Above a robot's cutting head, a hose bundle must be held clear of the moving parts. This upright carries it from the tool flange.

- Datum: the flange axis. The foot is clamped between two 100 mm discs by four M6 screws on an 84 mm circle. A 30 mm spigot passes through its middle, and a 4 mm dowel at 42 mm radius, 22.5° from the cross axis.
- At the top, 430 mm up, a block 60 mm wide and 40 mm high is held by two M6 screws 36 mm apart.
- The hoses pull with up to 50 N in any direction, 524 mm up and 160 mm in front of the upright.
- A sensor box with two M3 screws 84 mm apart sits about halfway up, and loose leads are tied alongside.
- It counts against the robot's payload.
- Quantity: 100 a year.

All the connections lie in one plane, so a flat plate does the job: 10 mm of 6061-T6, laser-cut, 100 mm wide like the discs and ending 450 mm up, level with the block's top.

A slot 30 mm wide runs from 92 to 404 mm. It saves about 0.25 kg and gives the cable tie something to loop round. The two 35 mm strips that remain carry the worst pull. The hoses act about 460 mm from the slot's foot, measured straight: 50 N × 460 mm = 23 N m, over a section modulus of 2 × 35 × 10² / 6 = 1,167 mm³, gives 20 MPa.

The sensor box's screws would fall into the slot if it stood upright. Turned by 35°, they land 24 mm either side of the middle, in solid metal, and are tapped there.

The screw holes are drilled after cutting. The dowel's hole is drilled and reamed, because a laser doesn't cut 4 mm true enough through 10 mm plate. Edges are broken by 0.5 mm, because hands work near them, and the plate is anodised black.

CAD program (CadQuery, mm):

```python
"""Mast. The flange axis is z, and the height runs along y; the plate's back lies at z = 20, on the rear disc."""

import math
import cadquery as cq

CLEAR = {3: 3.4, 4: 4.5, 5: 5.5, 6: 6.6, 8: 9, 10: 11, 12: 13.5, 16: 18}
SMALL_DOWEL = (4, 12)
EDGE_BREAK = 0.5  # on cut edges that a hand meets
ADAPTER_D, ADAPTER_THICK, ADAPTER_SCREWS = 100, 20, 84
MAST_THICK, MAST_TOP, MAST_SLOT = 10, 450, (30, 92, 404)  # slot: width, from, to
BEAM_Y = 430
BEAM_SCREWS = 36
PREAMP_AT = (0, 256, -35)
PREAMP_SCREWS = 84


def polar(radius, angle, centre=(0, 0)):
    return centre[0] + radius * math.cos(math.radians(angle)), centre[1] + radius * math.sin(math.radians(angle))


def ring(pcd, count, start=0, centre=(0, 0)):
    return [polar(pcd / 2, start + 360 * k / count, centre) for k in range(count)]


ADAPTER_DOWEL = polar(ADAPTER_SCREWS / 2, 22.5)

width, low, high = MAST_SLOT
slot = (
    cq.Workplane("XY", origin=(0, (low + high) / 2, ADAPTER_THICK))
    .rect(width, high - low)
    .extrude(MAST_THICK)
    .edges("|Z")
    .fillet(6)
)

mast = (
    cq.Workplane("XY", origin=(0, 0, ADAPTER_THICK))
    .moveTo(ADAPTER_D / 2, 0)
    .lineTo(ADAPTER_D / 2, MAST_TOP)
    .lineTo(-ADAPTER_D / 2, MAST_TOP)
    .lineTo(-ADAPTER_D / 2, 0)
    .threePointArc((0, -ADAPTER_D / 2), (ADAPTER_D / 2, 0))
    .close()
    .moveTo(0, 0)
    .circle(30.5 / 2)
    .extrude(MAST_THICK)
    .edges("|Z and >Y")
    .fillet(3)
    .cut(slot)
    .faces("|Z")
    .edges()
    .chamfer(EDGE_BREAK)
)

mast = (
    mast.faces(">Z")
    .workplane(origin=(0, 0, 0))
    .pushPoints(ring(ADAPTER_SCREWS, 4) + ring(BEAM_SCREWS, 2, 0, (0, BEAM_Y)))
    .hole(CLEAR[6])
    .pushPoints([ADAPTER_DOWEL])
    .hole(SMALL_DOWEL[0])
    .pushPoints(ring(PREAMP_SCREWS, 2, 90 + PREAMP_AT[2], PREAMP_AT[:2]))
    .hole(3)
)

result = mast
```
